Under the bowl of a rinsing machine, a small box joins the 24 V wires of lamps and buttons. The box is a bent channel, open at the front and at both ends. One removable cover has to close all three.

- The box is 244 mm wide and 100 mm high. Its front lip lies 1.5 mm behind the front edge of the pan it stands on, its back 52 mm behind that edge.
- The lip runs along the top, 18 mm high, with two M4 nuts 100 mm to each side of the middle and 88 mm above the box's base.
- The pan's side flanges are 256 mm apart. They rise 27 mm above the box's base, from bends of 3 mm inside radius.
- Wires leave through the top, so the cover must come off forwards without disturbing them.
- Occasional drips; no mains inside.
- 200 a year.

One front and two ends make a U, so the cover is a single laser-cut sheet with two bends. I take 1.5 mm 5052 aluminium, which bends tightly without cracking, and powder-coat it against drips.

It is 250 mm wide outside, 100 high and 52 deep. That leaves 3 mm to the pan's flange on each side, which the flange's bend takes up at the foot. Fingers don't fit in there; they grip the cover's ends above the flanges, where 73 mm stand free. Inside it measures 247 mm, 1.5 mm more than the box at each end. This gap is needed: the bends have an inside radius of 1.5 mm, and a closer cover would ride on the box's corners.

The front lies flat on the lip, where two M4 screws in 4.5 mm holes hold it. It slides straight off forwards, past the wires. The gaps at the ends make it a drip cover, not a sealed one, which is acceptable for 24 V.

The model, in build123d:

```python
"""Junction cover."""

from build123d import *

CLEAR = {3: 3.4, 3.5: 3.9, 4: 4.5, 5: 5.5, 6: 6.6, 8: 9}
TRAY_Z = 760
MOUNT_H = 20
PAN_Y0 = 118
PAN_T = 3
JUNCTION_X, JUNCTION_L, JUNCTION_H, JUNCTION_T, JUNCTION_LIP, JUNCTION_SCREW_X = 125, 52, 100, 1.5, 18, 100
UP = (0, 0, 1)
RIGHT = (1, 0, 0)
REAR = (0, 1, 0)
FRONT = (0, -1, 0)
UNDER = (Align.CENTER, Align.CENTER, Align.MAX)
SIDES = (-1, 1)
HERE = Location()


def seat(at, out=UP, across=None):
    """A place whose z points along out and whose x along across."""
    return Plane(origin=at, x_dir=across or (REAR if abs(tuple(out)[0]) == 1 else None if tuple(out)[0] else RIGHT), z_dir=out).location


def outline(points, plane=Plane.XY):
    """A closed sketch through corners (u, v) or (u, v, radius)."""
    points = list(points)
    if sum(a[0] * b[1] - a[1] * b[0] for a, b in zip(points, points[1:] + points[:1])) < 0:
        points.reverse()
    with BuildSketch(plane) as sketch:
        Polygon(*[p[:2] for p in points], align=None)
        for p in points:
            if len(p) == 3:
                fillet(sketch.vertices().sort_by_distance((p[0], p[1], 0))[0], p[2])
    return sketch.sketch


def folded(line, t, plane, r=None):
    """Section of a sheet of thickness t, bent along a centre line with inside radius r."""
    r = r or t
    line = [Vector(p) for p in line]
    ways = [(b - a).normalized() for a, b in zip(line, line[1:])]
    faces = {1: [], -1: []}
    for p, a, b in zip(line, ways[:1] + ways, ways + ways[-1:]):
        mitre = Vector(-a.Y - b.Y, a.X + b.X) / (1 + a.dot(b))
        for side, face in faces.items():
            q, turn = p + mitre * (side * t / 2), a.cross(b).Z * side
            face.append((q.X, q.Y) if abs(turn) < 1e-9 else (q.X, q.Y, r if turn > 0 else r + t))
    return outline(faces[1] + faces[-1][::-1], plane)


def drill(seats, d, depth, place=HERE):
    """Holes from each seat down its axis, in the piece that stands at place."""
    with Locations(*[place.inverse() * s for s in seats]):
        Cylinder(d / 2, depth, align=UNDER, mode=Mode.SUBTRACT)


PAN_Z = TRAY_Z + MOUNT_H
PAN_TOP = PAN_Z + PAN_T
JUNCTION = Pos(0, PAN_Y0, PAN_TOP)
JUNCTION_SCREWS = [JUNCTION * seat((s * JUNCTION_SCREW_X, 0, JUNCTION_H - JUNCTION_LIP + 6), FRONT) for s in SIDES]

x = JUNCTION_X - JUNCTION_T / 2
with BuildPart() as p:
    extrude(folded([(-x, JUNCTION_L), (-x, JUNCTION_T / 2), (x, JUNCTION_T / 2), (x, JUNCTION_L)], JUNCTION_T, Plane.XY), amount=JUNCTION_H)
    drill(JUNCTION_SCREWS, CLEAR[4], JUNCTION_T, JUNCTION)

result = p.part
```
